Inside the dry hull of a floating toy, each propeller motor lies in an open cradle. This piece keeps it there. Two per toy make 100,000 a year.
- Motor: 17 g, can 20.1 mm wide and 15.1 mm high over its flats, flats up and down.
- Cradle: two ribs across the motor, 12.6 mm apart, which rise to 1 mm below its axis. The screw bosses stand about midway between them.
- Pinion: 10 teeth of module 0.6, right above the propeller's gear, so the teeth push the motor up. Their middle lies 16.1 mm from the screws toward the shaft's end; the middle of the far rib lies 7.2 mm the other way.
- Two screw bosses, 15.5 mm either side of the motor's axis, with tops 6 mm below it; 2.2 mm tapping screws.
- Stall torque 3.6 mN·m; the motor must not lift when the toy is turned over.
- Fitted from above with the motor already in place.

The forces are small: the strap presses on the middle of the can's flat, which is 13 mm wide, so 3.6 mN·m acts over 6.5 mm and asks for about 0.55 N, and the motor weighs 0.2 N. The pinion asks for more. At its pitch radius of 3 mm the teeth bear 3.6 / 3 = 1.2 N at stall, of which 1.2 × tan 20° = 0.44 N lifts the motor. About the far rib that takes 0.44 × 23.3 / 7.2 = 1.4 N at the strap, or 1.6 N with the toy turned over. What matters is that the can has no play. So the strap is a hat that follows the can: its roof lies 13.55 mm above the bosses, level with the upper flat, a bead under its middle presses on that flat, and its sides stand 0.4 mm clear of the can where it is widest.

The feet reach 18.5 mm from the axis and take the screws in 2.4 mm holes. Feet and roof are 1.7 mm thick and the legs 1.6 mm, which leaves the strap some spring for cans that come out high. It is 8 mm wide at the feet and 7.4 mm at the roof, and stands between the cradle's ribs.

A plain roof does not hold a low can: where can and mouldings together come out 0.2 mm low, the motor has 0.2 mm of play and can rise off its gear. So the bead is 0.3 mm high. It runs along the middle of the roof's underside, parallel to the motor's axis, and bows the roof by at least 0.1 mm. Taken as a beam that rests freely on the legs, 22 mm apart, the roof has a stiffness of 48 × 2200 × 3.03 / 22³ = 30 N/mm (ABS of 2200 N/mm²; 7.4 × 1.7³ / 12 = 3.03 mm⁴). It presses with 3 N or more, against the 1.6 N needed. The legs hold the roof's ends and about double its stiffness, which makes up for what ABS relaxes in time.

ABS, injection moulded, is stiff enough here. The legs lean outward a little toward the feet, so the arch slips off a plain core.

CAD program (FreeCAD, mm):

```python
"""Motor strap. X runs along the motor and Z up; z = 0 is the tops of the screw bosses, 6 mm below the motor's axis."""

import math
import FreeCAD as App
import Part
from FreeCAD import Vector

WALL = 1.7
SMALL_SCREW = dict(d=2.2, head=4.2, high=1.8, pilot=1.75, clear=2.4, boss=4.4)
CAN_D = 20.1
CAN_FLATS = 15.1
MODULE = 0.6
PINION_Z = 10
PROP_Z = 18
PROP_GEAR_Z = 24
PROP_CAN_Z = PROP_Z + MODULE * (PINION_Z + PROP_GEAR_Z) / 2
STRAP_SPAN = 15.5
STRAP_FOOT = PROP_CAN_Z - 6
BEAD_H = 0.3  # under the roof: it presses even on a can that comes out 0.2 low


def outline(corners, x):
    """A wire at x through corners (y, z, radius), anticlockwise."""
    spots, runs = [Vector(x, c[0], c[1]) for c in corners], []
    for k, here in enumerate(spots):
        come = (here - spots[k - 1]).normalize()
        go = (spots[(k + 1) % len(spots)] - here).normalize()
        r = corners[k][2]
        if r:
            turn = math.atan2(come.cross(go).x, come.dot(go))
            inward = Vector(1, 0, 0).cross(come + go).normalize()
            reach = r * abs(math.tan(turn / 2))
            bulge = math.copysign(r / math.cos(turn / 2) - r, turn)
            runs.append((here - come * reach, here + inward * bulge, here + go * reach))
        else:
            runs.append((here,))
    edges = []
    for run, after in zip(runs, runs[1:] + runs[:1]):
        if len(run) == 3:
            edges.append(Part.Arc(*run).toShape())
        edges.append(Part.makeLine(run[-1], after[0]))
    return Part.Wire(edges)


def along_x(corners, x0, x1):
    """An outline in y and z."""
    return Part.Face(outline(corners, x0)).extrude(Vector(x1 - x0, 0, 0))


top, half = PROP_CAN_Z + CAN_FLATS / 2 - STRAP_FOOT, CAN_D / 2 + 0.2
hat = [(STRAP_SPAN + 3, 0, 0), (STRAP_SPAN + 3, WALL, 0), (half + 2, WALL, 0.5), (half + 1.6, top + WALL, 4), (-half - 1.6, top + WALL, 4), (-half - 2, WALL, 0.5),
       (-STRAP_SPAN - 3, WALL, 0), (-STRAP_SPAN - 3, 0, 0), (-half - 0.4, 0, 1), (-half, top, 2.4),
       (-1, top, 0), (-0.5, top - BEAD_H, 0.3), (0.5, top - BEAD_H, 0.3), (1, top, 0),  # the bead
       (half, top, 2.4), (half + 0.4, 0, 1)]
strap = along_x(hat, -5, 5)

# The ends lean in by 0.3 towards the roof
drafted = Part.Face(Part.makePolygon([
    Vector(-4, -30, 0), Vector(4, -30, 0),
    Vector(3.7, -30, top + WALL), Vector(-3.7, -30, top + WALL),
    Vector(-4, -30, 0)])).extrude(Vector(0, 60, 0))
strap = strap.common(drafted)

for y in (-STRAP_SPAN, STRAP_SPAN):
    strap = strap.cut(Part.makeCylinder(SMALL_SCREW["clear"] / 2, WALL, Vector(0, y, 0)))

result = strap.removeSplitter()
Part.show(result)
```
